This arm carries one rotor of a 600 g folding drone; 50,000 a year. Datum: the motor's axis, x outward, heights above the sole of this arm's unfolded landing leg.

The motor sits at 66.8 on three M2 screws on a 12 mm circle; its 26.8 mm bell turns above 71. The hinge is at x = -109.7, between 38.55 and 50.1, with another arm swinging just above. A steel bush goes in from below: 6.1 across and 11.55 long, with a head 8.6 across, 7.4 over flats and 2.6 thick. The arm folds 125°. A curb 5.7 to 9.1 from the hinge stops it open, and a pad meets its flank 12.5 to 16.5 from the hinge when folded.

Six wires up to 1.2 mm run inside. A lid closes the motor end at 49.5, with screws at (1, ±8.3); a lamp 13.6 wide looks outward from 54 to 60.2. A tray 5.1 deep closes the underside from x = -99 to -30, and its flat tail from there to the lid; screws at x = -88 and -25 hold it. Thrust is 3.2 N, torque 0.11 N m at most.

Hinge, wire way and motor seat all belong to one part, so it is moulded, in PA6-GF30 for stiffness and a firm grip on the pressed-in bush.

The beam is a channel, open below so that wires can be laid in, with 1.4 mm walls and about 9.5 mm wide. A 1.5 mm spine runs beside the wires from the hinge hub. The beam stays under 50.1 to pass below the other arm, then rises in a hollow curve to the motor.

It is weakest at x = -99, where the tray takes over the underside. The moment there is 3.2 × 99 = 317 N mm. With I ≈ 190 mm⁴ and 5.3 mm to the far edge, that gives 9 MPa, which is little for this material; crashes need a test.

The hub is 10.8 mm across, with a flatted pocket that keys the bush. The knuckle round it is open on one side for the wires, and a web in it meets the curb. The pod's rim ends at 70.2, 0.8 mm under the bell.

The model, in CadQuery:

```python
"""Front left arm. The cam is the steel bush, the undercover the tray, the pod cover the lid."""

from math import atan2, cos, degrees, hypot, radians, sin, sqrt, tan
import cadquery as cq

WALL = 1.5
DRAFT = 0.7
INSIDE_R = WALL / 2
ARM_SCREW = 1.7
PILOT = 0.84  # cored hole for a thread-forming screw, as a share of its diameter
ROTOR_X, ROTOR_Y = 102, 108
HINGE_X, HINGE_Y = 27, -28  # one pin a side carries both arms
FRONT_HEADING = degrees(atan2(-ROTOR_Y - HINGE_Y, ROTOR_X - HINGE_X))
FRONT_FOLD = 125
PRESS = 0.05
LEAD_IN = 0.4
HINGE_Z = 50.25  # middle of the shim between this arm and the one above
SHIM_T = 0.3
CAM_FACE = 11.7  # from the shim's middle
CAM_D = 8.6
CAM_FLATS = 7.4
CAM_T = 2.6
BUSH_D = 6.1
CAM_LENGTH = CAM_FACE - SHIM_T / 2
HUB_D = 10.8
KNUCKLE_OPEN = (80, 259)  # a front knuckle is open between these angles, for the wires
ARM_WALL, SPINE = 1.4, 1.5
FRONT_WIDTH, FRONT_BOTTOM, FRONT_TOP, FRONT_KNUCKLE_D = 9.8, HINGE_Z - CAM_FACE, HINGE_Z - SHIM_T / 2, 18
FRONT_RAMP = [(26.5, FRONT_TOP), (17.4, 54.3), (14.15, 62.5)]  # (radius, z); above it the face leans 3 degrees, for the mould's parting
FRONT_NOTCH = (-99, -30, 43.7)  # the chamfered undercover shows from x to x, up to z
FRONT_COVER_SCREWS = (-88, -25)
COVER_SEAT, COVER_CUP = 1.8, 3.1  # heights of a screw's seat and cup over the arm's underside
POD_D, POD_RIM_D, POD_BORE, POD_NECK_Z, POD_FLARE_Z, POD_TOP = 24, 27, 20.8, 67.3, 69, 70.2
FRONT_POD_Z = 49.5
POD_SCREWS = [(1, 8.3), (1, -8.3)]
LENS_WIDTH = 13.6
LENS_Z = (54, 60.2)
HEEL_X = -10.4  # seam between front arm and pod cover
MOTOR_Z = 66.8
MOTOR_HOLES = [(6 * cos(radians(a)), 6 * sin(radians(a))) for a in (0, 120, 240)]


def oblong(x0, x1, y0, y1):
    return [(x0, y0), (x1, y0), (x1, y1), (x0, y1)]


def polar(radius, angle, centre=(0, 0)):
    return centre[0] + radius * cos(radians(angle)), centre[1] + radius * sin(radians(angle))


def inset(points, by):
    """The outline with each side moved inward."""
    count, corners = len(points), [cq.Vector(p[0], p[1], 0) for p in points]
    turn = 1 if sum(corners[k - 1].cross(corners[k]).z for k in range(count)) > 0 else -1
    ways = [(corners[(k + 1) % count] - corners[k]).normalized() for k in range(count)]
    moved = []
    for k in range(count):
        bend = turn * ways[k - 1].cross(ways[k]).z
        corner = corners[k] + (ways[k] - ways[k - 1]) * (by / bend)
        moved.append((corner.x, corner.y))
    return moved


def pad(points, z0, z1, lean=DRAFT):
    """An outline at z0, drawn to z1; its sides lean inward on the way."""
    far = inset(points, abs(z1 - z0) * tan(radians(lean)))
    a, b = [[cq.Vector(x, y, z) for x, y in ring] for ring, z in ((points, z0), (far, z1))]
    facets = [a, b, *[[a[k - 1], a[k], b[k], b[k - 1]] for k in range(len(a))]]
    faces = [cq.Face.makeFromWires(cq.Wire.makePolygon(facet, close=True)) for facet in facets]
    return cq.Workplane(obj=cq.Solid.makeSolid(cq.Shell.makeShell(faces)))


def turned(profile, at=(0, 0)):
    """A profile of (radius, height), revolved about the vertical."""
    return (
        cq.Workplane("XZ", origin=(at[0], at[1], 0))
        .polyline(profile)
        .close()
        .revolve(360, (0, 0, 0), (0, 1, 0))
    )


def boss(at, d, z0, z1, lean=DRAFT):
    """A round boss or hole, d across at z0, narrowing toward z1."""
    return turned([(0, z0), (d / 2, z0), (d / 2 - abs(z1 - z0) * tan(radians(lean)), z1), (0, z1)], at)


def pilot(at, screw, z0, z1):
    """The cored hole for a thread-forming screw."""
    return boss(at, PILOT * screw + 0.02, z0, z1, 0.5)


def passage(at, screw, z0, z1):
    return boss(at, screw + 0.35, z0, z1, 0.5)


def flatted(workplane, d, flats):
    """A round with two flats, whose long way points along the workplane's x."""
    half, reach = flats / 2, sqrt(d**2 - flats**2) / 2
    return (
        workplane.moveTo(-reach, -half)
        .lineTo(reach, -half)
        .threePointArc((d / 2, 0), (reach, half))
        .lineTo(-reach, half)
        .threePointArc((-d / 2, 0), (-reach, -half))
        .close()
    )


def cam_seat(pin, face, heading):
    """An arm's pocket and bore for its cam, which is pressed in from the face."""
    floor = face + CAM_T
    plane = cq.Plane(origin=(pin[0], pin[1], face), xDir=(*polar(1, heading), 0), normal=(0, 0, 1))
    pocket = flatted(cq.Workplane(plane), CAM_D + 0.1, CAM_FLATS - PRESS).extrude(CAM_T)
    mouth = flatted(cq.Workplane(plane), CAM_D + 0.6, CAM_FLATS + 0.5).workplane(offset=0.3)
    mouth = flatted(mouth, CAM_D, CAM_FLATS - 0.1).loft(ruled=True)
    bore = boss(pin, BUSH_D - PRESS, floor, face + CAM_LENGTH, 0)
    lead_in = boss(pin, BUSH_D + 0.7, floor, floor + LEAD_IN, 45)
    return pocket, mouth, bore, lead_in


FRONT_PIN = (-hypot(ROTOR_X - HINGE_X, ROTOR_Y + HINGE_Y), 0)  # in the arm's own coordinates
FRONT_CAM = (180 - FRONT_FOLD) / 2


def ramp(points, drop=0):
    """The hollow curve on which an arm rises to its pod, all round the motor's axis."""
    foot, middle, head = [(r - drop, z - drop) for r, z in points]
    top = POD_FLARE_Z + 0.5 - drop
    return (
        cq.Workplane("XZ")
        .moveTo(*foot)
        .threePointArc(middle, head)
        .lineTo(POD_RIM_D / 2 + 0.25 - drop, top)
        .lineTo(0, top)
        .lineTo(0, 20)
        .lineTo(foot[0], 20)
        .close()
        .revolve(360, (0, 0, 0), (0, 1, 0))
    )


def under_front_top(drop=0):
    slab = cq.Workplane(origin=(-55, 0, 10)).box(190, 80, FRONT_TOP - drop - 10, centered=(True, True, False))
    return slab.union(ramp([(FRONT_RAMP[0][0], FRONT_TOP - 0.01), *FRONT_RAMP[1:]], drop))


def add_pod(arm, bottom):
    """The round pod: a cup for the motor above its deck, a room for lamp and wires below."""
    body = turned([(0, bottom), (POD_D / 2 - 0.3, bottom), (POD_D / 2, POD_NECK_Z), (POD_RIM_D / 2, POD_FLARE_Z), (POD_RIM_D / 2, POD_TOP), (0, POD_TOP)])
    cup = turned([(0, MOTOR_Z), (10.6, MOTOR_Z), (12.3, POD_FLARE_Z + 0.4), (12.35, POD_TOP), (0, POD_TOP)])
    room = boss((0, 0), POD_BORE, bottom, MOTOR_Z - WALL).faces(">Z").edges().fillet(INSIDE_R)
    return arm.union(body).cut(cup).cut(room)


def add_pod_fittings(arm, bottom):
    for at in POD_SCREWS:
        arm = arm.union(boss(at, 4.4, MOTOR_Z - 1, bottom + WALL, 0.5))
        arm = arm.cut(pilot(at, ARM_SCREW, bottom + WALL, bottom + 9))
    for at in MOTOR_HOLES:
        arm = arm.cut(passage(at, 2, MOTOR_Z - WALL, MOTOR_Z))
    arm = arm.cut(boss((0, 0), 6, MOTOR_Z - WALL, MOTOR_Z, 0))
    leads = (  # way for the motor's leads
        cq.Workplane(origin=(-7.7, 0, MOTOR_Z - WALL))
        .box(3.4, 4.8, WALL, centered=(True, True, False))
        .edges("|Z")
        .fillet(1)
    )
    lens = pad(oblong(7, POD_RIM_D / 2, -LENS_WIDTH / 2 - 0.15, LENS_WIDTH / 2 + 0.15), bottom, LENS_Z[1] + 0.05, 0.5)
    return arm.cut(leads).cut(lens)


def round_channel(channel, bottom):
    """Rounds the corners between the roof of an arm's channel and its two walls."""
    return (
        channel.edges()
        .filter(lambda e: e.Center().z > bottom + 1 and e.BoundingBox().xlen > 1)
        .fillet(ARM_WALL / 2)
    )


def add_undercover_bosses(arm, places, bottom, top):
    for x in places:
        arm = arm.union(boss((x, 0), 3.7, top, bottom + COVER_CUP))
        arm = arm.cut(pilot((x, 0), ARM_SCREW, bottom + COVER_CUP, bottom + COVER_SEAT + 6.6))
    return arm


def make_front_left_arm():
    half, pin = FRONT_WIDTH / 2 - 0.15, FRONT_PIN
    arm = pad(oblong(pin[0], -4, -half, half), FRONT_BOTTOM, POD_TOP, -0.6).intersect(under_front_top())
    arm = arm.cut(pad(oblong(HEEL_X, 5, -10, 10), FRONT_BOTTOM, FRONT_POD_Z))
    arm = arm.union(boss(pin, FRONT_KNUCKLE_D, FRONT_TOP, FRONT_BOTTOM))
    arm = add_pod(arm, FRONT_POD_Z)

    # for the wires
    channel = pad(oblong(pin[0], -5, ARM_WALL - half, half - ARM_WALL), FRONT_BOTTOM, MOTOR_Z - WALL, 0.5)
    channel = channel.intersect(under_front_top(ARM_WALL))
    arm = arm.cut(round_channel(channel, FRONT_BOTTOM))
    arm = arm.cut(boss(pin, FRONT_KNUCKLE_D - 2 * ARM_WALL - 0.1, FRONT_BOTTOM, FRONT_TOP - ARM_WALL, 0.5))

    start, end = KNUCKLE_OPEN
    web = [polar(4.8, end - 8, pin), polar(8.4, end - 4, pin), polar(8.4, end + 16, pin), polar(4.8, end + 26, pin)]
    arm = arm.union(pad(web, FRONT_BOTTOM, FRONT_TOP - 1, -DRAFT))  # web that meets the curb
    opening = [pin, polar(14, start, pin), polar(20, (start + end) / 2, pin), polar(14, end, pin)]
    arm = arm.cut(pad(opening, FRONT_BOTTOM, FRONT_TOP - ARM_WALL))

    x0, x1, z = FRONT_NOTCH
    notch = (
        cq.Workplane("XZ")
        .polyline([(x0 - 0.5, FRONT_BOTTOM), (x1 + 3, FRONT_BOTTOM), (x1, z), (x0, z)])
        .close()
        .extrude(8, both=True)
    )
    arm = arm.cut(notch)

    # Hub with the cam's pocket, and a spine beside the wires
    arm = arm.union(boss(pin, HUB_D, FRONT_BOTTOM, FRONT_TOP - 1, -0.6))
    arm = arm.union(pad(oblong(pin[0], FRONT_COVER_SCREWS[1], 0.1 - SPINE, 0.1), FRONT_TOP - 1, FRONT_BOTTOM + COVER_CUP + 0.1, 0.5))
    arm = arm.union(pad(oblong(pin[0], x0 - 0.3, 0.1 - SPINE, 0.1), FRONT_TOP - 1, FRONT_BOTTOM, 0.5))
    for tool in cam_seat(pin, FRONT_BOTTOM, FRONT_CAM - FRONT_HEADING):
        arm = arm.cut(tool)
    arm = add_undercover_bosses(arm, FRONT_COVER_SCREWS, FRONT_BOTTOM, FRONT_TOP - 0.7)
    return add_pod_fittings(arm, FRONT_POD_Z)


result = make_front_left_arm()
```
